Inside a robot's elbow, behind a cover, the leads of three motors must unplug. This part holds the fixed halves of six connectors.

- Three power sockets, 10 × 8.3 mm, and three signal sockets, 13 × 8.3 mm, snap into a wall 2 mm thick. The two kinds are keyed and don't mate with each other. Cut-outs are 0.3 mm larger. Each socket's flange is 10.8 mm high.
- They pass through a cast window, 94 mm wide and 17 mm high.
- Datum: the window's lower edge, at mid-width. Two M4 threads lie 23 mm up and 30 mm to each side.
- The recess round the window is 106 mm wide, with corners of 8.5 mm radius, and ends 28 mm up. Another plate ends 1 mm below the datum.
- Plugs are pushed and pulled by hand, and a fitter shouldn't be able to plug a lead in one place over.
- 300 a year.

The sockets' latches fix the thickness at 2 mm, so this is a laser-cut sheet of S235, zinc plated. It is 104 × 27 mm with corners of 8 mm radius, and drops into the recess with 1 mm to spare at the sides and top.

All six cut-outs stand in one row, 8 mm above the lower edge and 15 mm apart. Power and signal alternate, so the socket next to any plug is of the other size and won't take it. This spacing leaves 3.2 mm of steel between neighbours. The row is 87 mm long and fits the 94 mm window.

The two 4.5 mm screw holes lie above the row, with more than 8 mm of sheet between them and the cut-outs. The screws can be reached with every plug in place.

The model, in FreeCAD:

```python
"""Plug panel.

x = 0 is mid-width and y points up; the window's lower edge, the brief's datum, lies at y = 188.
The face against the elbow's wall is z = 0, and the plugs come from +z.
"""

import FreeCAD as App
import Part
from FreeCAD import Vector

CLEAR = {3: 3.4, 4: 4.5, 5: 5.5, 6: 6.6, 8: 9, 10: 11, 12: 13.5}
POWER_COUPLER, SIGNAL_COUPLER, COUPLER_PANEL = (10, 8.3), (13, 8.3), 2  # wire connectors of 3 mm pitch with 6 and 8 poles, and the wall that they snap into
J4_PLATE_W = 104
J4_RECESS_TOP = 216
WINDOW_Z = (188, 205)
COUPLER_Z = 196
COUPLER_PITCH = 15
PANEL_POINTS = [(-30, 211), (30, 211)]

PANEL_COUPLERS = [((POWER_COUPLER, SIGNAL_COUPLER)[k % 2], (COUPLER_PITCH * (2.5 - k), COUPLER_Z)) for k in range(6)]


def cut_out(coupler):
    return coupler[0] + 0.3, coupler[1] + 0.3


plate = Part.makeBox(J4_PLATE_W, J4_RECESS_TOP - 1 - WINDOW_Z[0], COUPLER_PANEL, Vector(-J4_PLATE_W / 2, WINDOW_Z[0], 0))
plate = plate.makeFillet(8, [e for e in plate.Edges if e.BoundBox.ZLength > COUPLER_PANEL / 2])

cutters = []
for size, (x, y) in PANEL_COUPLERS:
    width, height = cut_out(size)
    cutters.append(Part.makeBox(width, height, COUPLER_PANEL + 2, Vector(x - width / 2, y - height / 2, -1)))
for x, y in PANEL_POINTS:
    cutters.append(Part.makeCylinder(CLEAR[4] / 2, COUPLER_PANEL + 2, Vector(x, y, -1)))

result = plate.cut(cutters)
Part.show(result)
```
